The pin on which a drone's arm folds, and which also holds the springs of its friction brake.

- Datum: outer face of the fork, on the side where the pin goes in.
- Fork: 36 mm wide over two cheeks of 5.5 mm, with 8 mm bores.
- Between them a knuckle 22 mm wide, with two dry bushes of 8 mm bore and 10 mm length, flush with its flanks.
- Beyond the fork: a washer of 1.6 mm and disc springs 4.25 mm long when set, both for an 8 mm pin; then an M6 washer of 1.6 mm and an M6 lock nut 7 mm high.
- The nut sets the springs to 2.75 kN, and the pin must not turn meanwhile.
- In flight the arm pulls across the pin with up to 3.5 kN.
- Folds 90 degrees by hand; rain and crop chemicals.
- Yearly need: 1,200.

Bending decides here, not shear. Half the load, 1.75 kN, acts 9.3 mm from the middle of the nearest bush. That is 16 N m, or about 330 MPa in an 8 mm pin, and the springs' pull adds 55 MPa. Soft stainless yields at 200 to 350 MPa and would bend, so I take 420, turn it, harden it and grind the shank. The hard surface also suits the dry bushes.

- The shank is 7.97 mm, to slip through the bores, and 41.4 mm long, with a square shoulder and a chamfer of only 0.2 mm. It ends 0.45 mm short of the M6 washer, so the nut's force goes into the springs and not onto the shoulder. A 41 mm shank with a 1 mm cone down to the thread would keep its full diameter only to 40 mm, and the last of the four 1 mm discs, which starts at 40.85 mm, could slip about 1 mm off centre. Here the full diameter runs to 41.2 mm, 0.35 mm into that disc. Before the nut is tightened the springs are 5 mm long, and the last disc starts 0.2 mm past the shank. A sleeve round the discs' rims has to keep it in line until the nut has pressed it onto the shank, or it can catch on the shoulder.
- The M6 thread runs on for 10 mm and just passes through the lock nut. At 2.75 kN it sees 137 MPa.
- The head is 12 mm across and 3 mm high, with two flats 10 mm apart for a spanner.

CAD program (CadQuery, mm):

```python
"""Hinge pin."""

import cadquery as cq

SIDES = (-1, 1)
PIVOT_D = 8
PIN_D, PIN_L, PIN_THREAD = PIVOT_D - 0.03, 41.4, (6, 10)
PIN_CHAMFER = 0.2  # small, so that the full diameter reaches into the last disc spring
PIN_HEAD, PIN_FLATS = (12, 3), 10


def pin_profile(d, length, thread):
    """From the tip of the thread to the rim of the head."""
    m, end = thread[0], -length - thread[1]
    return [
        (m / 2 - 0.5, end),
        (m / 2, end + 0.5),
        (m / 2, -length),
        (d / 2 - PIN_CHAMFER, -length),
        (d / 2, PIN_CHAMFER - length),
        (d / 2, 0),
        (PIN_HEAD[0] / 2, 0),
    ]


PIN_PROFILE = pin_profile(PIN_D, PIN_L, PIN_THREAD)
PIN_CROWN = [(PIN_HEAD[0] / 2, PIN_HEAD[1] - 0.5), (PIN_HEAD[0] / 2 - 0.5, PIN_HEAD[1])]

flats = (
    cq.Workplane("XY")
    .pushPoints([(0, s * (PIN_FLATS + PIN_HEAD[0]) / 2) for s in SIDES])
    .rect(PIN_HEAD[0], PIN_HEAD[0])
    .extrude(PIN_HEAD[1])
)

pin = (
    cq.Workplane("XZ")
    .polyline([(0, PIN_PROFILE[0][1]), *PIN_PROFILE, *PIN_CROWN, (0, PIN_HEAD[1])])
    .close()
    .revolve(360, (0, 0), (0, 1))
    .cut(flats)
)

result = pin
```
